If a robot's control fails to stop the shoulder or the elbow in time, a rigid metal lug runs onto this part. Four are fitted to each arm.

- It sits on a flat seat, 44.5 × 29.5 mm at the tightest place, with two M6 threads 22 mm apart on the seat's long centre line.
- The lug comes in square to the seat and must touch first at 26 mm above it. The shoulder's lug covers at least 40 × 30 mm of the part, the elbow's only 29 × 24 mm.
- Each strike brings 60 to 90 J, at teaching speed. No metal may be hit within the first 12 mm of travel.
- It must not work loose, and must be replaceable with a hand tool.
- Surroundings: 0 to 45 °C, grease, welding dust.
- 4,000 a year.

Stopping 90 J within 12.5 mm takes a mean force of 7.2 kN, so the buffer should be as large as its seat allows: 44 × 30 mm, and 26 mm high. It overhangs the narrowest seat by 0.25 mm on each long side, which does rubber no harm. Hard nitrile stands the grease, and 4,000 a year suits a two-part press mould. The nitrile must be of 90 Shore A: squeezed by 12.5 mm over its whole face, the part's 27 cm³ then take about 100 J. At 80 Shore A they take only about 50 J, and the lug would strike the screw heads.

At the elbow a lug that covers 29 × 24 mm meets little more than half of the face. The rubber under it takes some 55 J of up to 90 J, so the lug can hit a screw head. The elbow's designer is therefore asked to extend the lug, at both ends that strike, by 15 mm along the buffer, toward the upper arm, and by 6 mm across it, away from the joint's axis. It then covers the whole 44 × 30 mm, which take about 100 J, and still clears the upper arm by 3 mm. Until the lug has grown, the elbow's stops are good for some 55 J only.

Two M6 shoulder screws hold it. Their heads sit deep in wells of about 14 mm diameter, on 9 mm of rubber. The 8 mm long shoulders squeeze that rubber by 1 mm and then seat on the metal, so the screws are tight while the rubber stays gripped. The heads end 13.5 mm above the seat, which leaves 12.5 mm of stroke before the lug could reach them.

The sides have 0.6° of draft and the wells widen toward the struck face, so the part leaves the mould from one side. Corners are rounded by 2.5 mm, and the struck face's edge by 1.5 mm, where rubber would otherwise start to tear.

The model, in CadQuery:

```python
"""Buffer."""

import cadquery as cq

BUFFER = (44, 30, 26, 22)
BUFFER_GRIP = 9


def buffer(long, wide, thick, between):
    outline = cq.Sketch().rect(long, wide).vertices().fillet(2.5)
    body = (
        cq.Workplane("XY")
        .placeSketch(outline)
        .extrude(thick, taper=0.6)
        .faces(">Z")
        .edges()
        .fillet(1.5)
    )
    hole = (
        cq.Workplane("XZ")
        .polyline([(0, 0), (4.1, 0), (4.3, BUFFER_GRIP), (6.8, BUFFER_GRIP), (7, thick), (0, thick)])
        .close()
        .revolve(360, (0, 0, 0), (0, 1, 0))
    )
    for x in (between / 2, -between / 2):
        body = body.cut(hole.translate((x, 0, 0)))
    return body


result = buffer(*BUFFER)
```
